- Job: mounts a 22 mm geared motor on its host and holds the bush of the output shaft.
- Motor: steel shell, 22 mm across with a 1 mm corner radius. Its front face is the datum, with forward positive. The flange is joined there for good, and placed by two 1.65 mm holes, 15 mm apart, in 0.5 mm sheet.
- Bush: 7.03 mm outside, must sit tight; the underside of its head stops at 3.4 mm.
- Host: hole of 8 H9 on the shaft's axis; two M2 screws from the front, 29 mm apart, on the line of the 1.65 mm holes. They need one diameter of thread.
- Load: 53 N across the shaft at 7.2 mm.
- Surroundings: indoor air, at times damp.
- Room: 40 mm across the screws.
- Need: 200,000 a year.

One progressive die can form the plate, the pilot and the threaded bosses from 1.2 mm DC01, which welds to the shell and takes nickel.

A plain 1.2 mm plate holds only three pitches of M2. Collars 0.8 mm high on the back of the ears bring the thread to 2 mm, one diameter. They stand outside the shell, 1.9 mm clear of it.

The middle collar does two jobs. Outside, at 7.94 mm, it enters the host's 8 H9 hole with room for nickel and for the growth from pressing in the bush. Inside, its 7 mm bore is reamed and grips the bush over 3.4 mm, up to the head.

Two half-sheared studs, 1.6 mm across, place the flange for welding. They stand 0.4 mm high, so they stay within the shell's 0.5 mm sheet.

The ears are rounded to R3, 35 mm over all. On one side the edges run tangent to the 22 mm case, which gives the ears a wide root.

The model, in FreeCAD:

```python
"""Flange."""

from math import acos, cos, degrees, radians, sin, sqrt
import FreeCAD as App
import Part
from FreeCAD import Vector

CASE_D = 22
CASE_R = CASE_D / 2
FLANGE_T, FLANGE_WAIST = 1.2, 10
EAR_SPACING = 29
EAR_R = 3
EAR_ROOT = 0.5
EAR_THREAD = 2
EAR_COLLAR = 0.8
PILOT_D, PILOT_HEIGHT = 8, 2.2  # fits a hole of 8 H9 in the host; all that stands in front of it is smaller
PILOT_PLAY = 0.06  # comes off the pilot, which grows with its nickel and with the bush that is pressed into it
STUD_R, STUD_D, STUD_HEIGHT = 7.5, 1.6, 0.4
OUTPUT_BUSH_D = 7


def polar(radius, angle):
    return radius * cos(radians(angle)), radius * sin(radians(angle))


def flange_outline():
    """The ears lie along X. On the -Y side the edges run tangent to the case."""
    slope = degrees(acos((CASE_R - EAR_R) / (EAR_SPACING / 2)))
    x, y = polar(EAR_R, slope)
    u, v = polar(CASE_R, slope)
    ear = EAR_SPACING / 2
    root = sqrt(FLANGE_WAIST**2 - EAR_R**2)

    case_left, case_right = Vector(-u, -v, 0), Vector(u, -v, 0)
    right_low, right_top = Vector(ear + x, -y, 0), Vector(ear, EAR_R, 0)
    left_low, left_top = Vector(-ear - x, -y, 0), Vector(-ear, EAR_R, 0)
    root_right, root_left = Vector(root, EAR_R, 0), Vector(-root, EAR_R, 0)
    curves = [
        Part.Arc(case_left, Vector(0, -CASE_R, 0), case_right),
        Part.LineSegment(case_right, right_low),
        Part.Arc(right_low, Vector(ear + EAR_R, 0, 0), right_top),
        Part.LineSegment(right_top, root_right),
        Part.Arc(root_right, Vector(0, FLANGE_WAIST, 0), root_left),
        Part.LineSegment(root_left, left_top),
        Part.Arc(left_top, Vector(-ear - EAR_R, 0, 0), left_low),
        Part.LineSegment(left_low, case_left),
    ]
    return Part.Face(Part.Wire([c.toShape() for c in curves]))


outline = flange_outline()
flange = outline.extrude(Vector(0, 0, FLANGE_T))
ear_roots = [
    e for e in flange.Edges
    if abs(e.CenterOfMass.y - EAR_R) < 0.01 and abs(e.CenterOfMass.x) < CASE_R
    and abs(e.BoundBox.ZLength - FLANGE_T) < 0.01
]
flange = flange.makeFillet(EAR_ROOT, ear_roots)

added = [Part.makeCylinder((PILOT_D - PILOT_PLAY) / 2, FLANGE_T + PILOT_HEIGHT)]  # pilot collar
removed = [Part.makeCylinder(OUTPUT_BUSH_D / 2, FLANGE_T + PILOT_HEIGHT + 2, Vector(0, 0, -1))]
for side in (-1, 1):
    x = side * EAR_SPACING / 2
    added.append(Part.makeCylinder((EAR_THREAD + FLANGE_T) / 2, EAR_COLLAR, Vector(x, 0, -EAR_COLLAR)))
    removed.append(Part.makeCylinder(EAR_THREAD / 2, EAR_COLLAR + FLANGE_T + 2, Vector(x, 0, -EAR_COLLAR - 1)))
    # half-sheared studs that place it for welding
    x = side * STUD_R
    added.append(Part.makeCylinder(STUD_D / 2, STUD_HEIGHT, Vector(x, 0, -STUD_HEIGHT)))
    removed.append(Part.makeCylinder(STUD_D / 2, STUD_HEIGHT + 1, Vector(x, 0, FLANGE_T - STUD_HEIGHT)))

flange = flange.multiFuse(added).removeSplitter()
result = flange.cut(removed).removeSplitter()
Part.show(result)
```
